- Joins a lamp case to a wire-wound hose, 36 mm outside, that draws off warm air.
- Datum: centre of a 32 mm port in the case's upright rear wall, 2 mm aluminium. Right is as seen from inside the case, looking at this wall. The wall ends 24 mm to the right and 34 mm below, where a floor juts out.
- The hose has to pass over a fixed crossbar, 125 to 155 mm behind the wall, whose top is 7 mm above the port. It ends in a cuff that opens level toward the case, 208 mm behind and 64 mm up.
- The case moves 12 mm up and 10 mm down from this position.
- Inside the case an upright 4 mm rod stands 18 mm right of the port, 2 mm from the wall. The lamp is 8 mm from the wall.
- Loose things over 12 mm across mustn't fall through to the lamp.
- Yearly need: 200.

A hose that left level would have to climb to the far cuff in an S. With the case 10 mm down, even an even S would pass the crossbar's front edge by only about 4 mm, and the slack that the case's travel needs could sag onto the bar. So the outlet turns up by 40 degrees, on a centre radius of 32 mm, and the hose starts its arch from there.

The bent bore would need a curved core in a mould, which 200 a year don't pay for. Printed in PA12 it comes in one piece with flange and cuff. The hose screws into a 36.5 mm cuff, 15 mm deep. A smooth bore, 0.5 mm wider than the hose, wouldn't hold it, so one turn of a helical rib 1 mm high reaches 0.75 mm in between the hose's wires. The brief doesn't give their pitch: the rib is drawn for a right-hand wire at 5 mm, and the hose must be bought to match, or the rib's pitch set to the hose's before printing. The designer of the far cuff is asked for the same rib. The hose is first screwed in here as far as it goes; 1.5 turns into the far cuff then back it out by 7.5 mm, which leaves it on the whole rib, as this lies near the mouth. A cross of 2 mm bars at the cuff's bottom leaves openings that pass a 12 mm ball at most.

The 4 mm flange is off-centre, 23 mm to the right and 30 mm down, to stay on the wall and above the floor. Of its three screws, the lower right one sits only 12 mm from the port's centre line, so that its tip passes the rod by 2.5 mm.

The part in FreeCAD (millimetres):

```python
"""Hose elbow. Takes the air from right behind the lamp into the hose

The origin is the port's centre on the wall's outer face. Z points away from the case, Y up, and X to the brief's left.
"""

import FreeCAD as App
import Part
from FreeCAD import Vector

HOSE_D = 36
HOSE_PITCH = 5  # of its right-hand wire; the hose bought must match
RIB_H = 1
CUFF_L = 15
CROSS_T = 2
ELBOW_R = 32
ELBOW_RISE = 40
ELBOW_T = 4
ELBOW_BOLTS = [(25, 17), (25, -25), (-12, -25)]
CLEAR = {3: 3.4, 4: 4.5, 5: 5.5, 6: 6.6, 8: 8.4}


def slab(x0, x1, y0, y1, z0, z1, r=0):
    """A block between limits, its upright edges rounded by r."""
    block = Part.makeBox(x1 - x0, y1 - y0, z1 - z0, Vector(x0, y0, z0))
    if r:
        upright = [e for e in block.Edges if e.BoundBox.ZLength > (z1 - z0) / 2]
        block = block.makeFillet(r, upright)
    return block


def make_ring(outer, bore, height):
    return Part.makeCylinder(outer / 2, height).cut(Part.makeCylinder(bore / 2, height))


def make_hose_cuff():
    """The hose screws in past a helical rib, at most as far as a cross, which keeps loose things from the lamp."""
    r = HOSE_D / 2
    cuff = make_ring(HOSE_D + 5, HOSE_D - 4, CROSS_T + CUFF_L)
    cuff = cuff.cut(Part.makeCylinder((HOSE_D + 0.5) / 2, CUFF_L, Vector(0, 0, CROSS_T)))
    cross = [slab(-r, r, -1, 1, 0, CROSS_T), slab(-1, 1, -r, r, 0, CROSS_T)]
    bore = (HOSE_D + 0.5) / 2
    section = [(0.5, -1.25), (-RIB_H, -0.5), (-RIB_H, 0.5), (0.5, 1.25), (0.5, -1.25)]  # rooted 0.5 deep in the wall
    section = Part.makePolygon([Vector(bore + x, 0, z) for x, z in section])
    rib = Part.Wire(Part.makeHelix(HOSE_PITCH, HOSE_PITCH, bore)).makePipeShell([section], True, True)
    # One turn near the mouth; its ends are turned away from the seam of the bore's surface
    rib.Placement = App.Placement(Vector(0, 0, CROSS_T + CUFF_L - 1.5 - HOSE_PITCH), App.Rotation(Vector(0, 0, 1), 45))
    return cuff.multiFuse([*cross, rib]).removeSplitter()


ELBOW_END = (
    App.Placement(Vector(0, ELBOW_R, ELBOW_T), App.Rotation(Vector(1, 0, 0), -ELBOW_RISE))
    * App.Placement(Vector(0, -ELBOW_R, 0), App.Rotation())
)

plate = slab(-23, 30, -30, 23, 0, ELBOW_T, 4)
plate = plate.cut(Part.makeCylinder((HOSE_D - 4) / 2, ELBOW_T))
for x, y in ELBOW_BOLTS:
    plate = plate.cut(Part.makeCylinder(CLEAR[3] / 2, ELBOW_T, Vector(x, y, 0)))

circles = [
    Part.Wire(Part.makeCircle(radius, Vector(0, 0, ELBOW_T)))
    for radius in (HOSE_D / 2 + 2.5, HOSE_D / 2 - 2)
]
profile = Part.makeFace(circles, "Part::FaceMakerBullseye")
bend = profile.revolve(Vector(0, ELBOW_R, ELBOW_T), Vector(-1, 0, 0), ELBOW_RISE)

cuff = make_hose_cuff().transformed(ELBOW_END.toMatrix())

result = plate.multiFuse([bend, cuff]).removeSplitter()
Part.show(result)
```
